- Carries the power gear of an electric platform, closes its belly, and takes heat from two motor drives of about 75 W each.
- Datum: the platform's middle, x across, y along; heights from the floor.
- It is screwed from below to two flanges with undersides at 50. Their inner edges are at x = ±205; the M8 threads are at x = ±218, y = ±220 and ±660.
- The bay to close runs from y = -677 to 677. At rest the floor comes 25 closer; keep 15 clear under the screw heads, which are 4.4 high.
- Eighteen M5 screws hold the gear from above, in flanges 4 thick. The drives sit at y = 20 and 520, each with four screws at ±110 and ±65. The other ten screws are at x = -116 and -32 on y = 205, 270 and 335, and at x = 8 and 84 on y = 200 and 340.
- A steel hood, 320 x 732, is welded tight on top, centred on y = 270.
- 20 a year. Hands touch the edges.

One sheet does three jobs here: belly cover, mounting plate and heat sink. It measures 465 x 1,400, which covers the bay and laps 27.5 on to each flange.

The thickness of 5 comes from both sides. It gives an M5 screw six turns of thread, so the gear needs no nuts underneath. It also leaves 20 to the floor at rest, or 15.6 under the screw heads.

Spread evenly over 0.65 m², the drives' 150 W would give a rise of about 29 K, at some 8 W/m²K from the underside alone. But steel of 5 carries heat only about 180 sideways (√(50 × 0.005 / 8) = 0.18 m), so the drive nearer an end warms only some 0.18 m². Its 75 W then give a rise of about 52 K at its seat, to be tested at full load against the drives' limit. Their seats are masked when the plate is coated, so metal lies on metal.

Mild steel welds tight to the hood and costs less than aluminium. The plate is laser-cut and tapped, with corners of 10 and its edges broken by 0.4.

The model, in CadQuery:

```python
"""Power plate. Its underside is at z = 0, which is 45 above the floor when the platform floats."""

import cadquery as cq


def grid(xs, ys):
    return [(x, y) for x in xs for y in ys]


def either(*sizes):
    """Each size on both sides of the middle."""
    return [side * size for size in sizes for side in (-1, 1)]


CLEAR = {3: 3.4, 4: 4.5, 5: 5.5, 6: 6.6, 8: 9, 10: 11, 12: 13.5, 16: 17.5}
EDGE_BREAK = 0.4  # on the cut edges that a hand meets
WEB = 10
BEARING_X = 700
MODULE = 915
BEAM_X = BEARING_X - MODULE / 2
CHANNEL = BEAM_X - WEB  # half the plate's width
POWER_PLATE, POWER_T = (2 * CHANNEL, 1400), 5
POWER_HOLES = grid(either(218), either(220, 660))
HOOD_Y = 270
HOOD_YS = [HOOD_Y + y for y in (-250, 0, 250)]
DRIVE_YS = HOOD_YS[::2]
DRIVE_HOLES = grid(either(110), either(65))
CONTACTORS = grid([-74], [HOOD_Y + y for y in either(65)])
CONTACTOR_HOLES = grid(either(42), [0])
PRECHARGE_AT, STRIP_AT, BUS_AT = grid((-74, 8, 84), [HOOD_Y])
BUS_HOLES = STRIP_HOLES = grid([0], either(70))


def shifted(points, by):
    return [(x + by[0], y + by[1]) for x, y in points]


POWER_TAPS = ([p for y in DRIVE_YS for p in shifted(DRIVE_HOLES, (0, y))] + [p for at in (*CONTACTORS, PRECHARGE_AT) for p in shifted(CONTACTOR_HOLES, at)]
              + shifted(BUS_HOLES, BUS_AT) + shifted(STRIP_HOLES, STRIP_AT))


def make_power_plate(edge=EDGE_BREAK):  # also the belly cover and the drives' heat sink
    plate = (
        cq.Workplane("XY")
        .box(*POWER_PLATE, POWER_T, centered=(True, True, False))
        .edges("|Z")
        .fillet(10)
    )
    if edge:
        plate = plate.faces("|Z").edges().chamfer(edge)
    return (
        plate.faces(">Z")
        .workplane(origin=(0, 0, 0))
        .pushPoints(POWER_HOLES)
        .hole(CLEAR[8])
        .pushPoints(POWER_TAPS)
        .hole(5)
    )


result = make_power_plate()
```
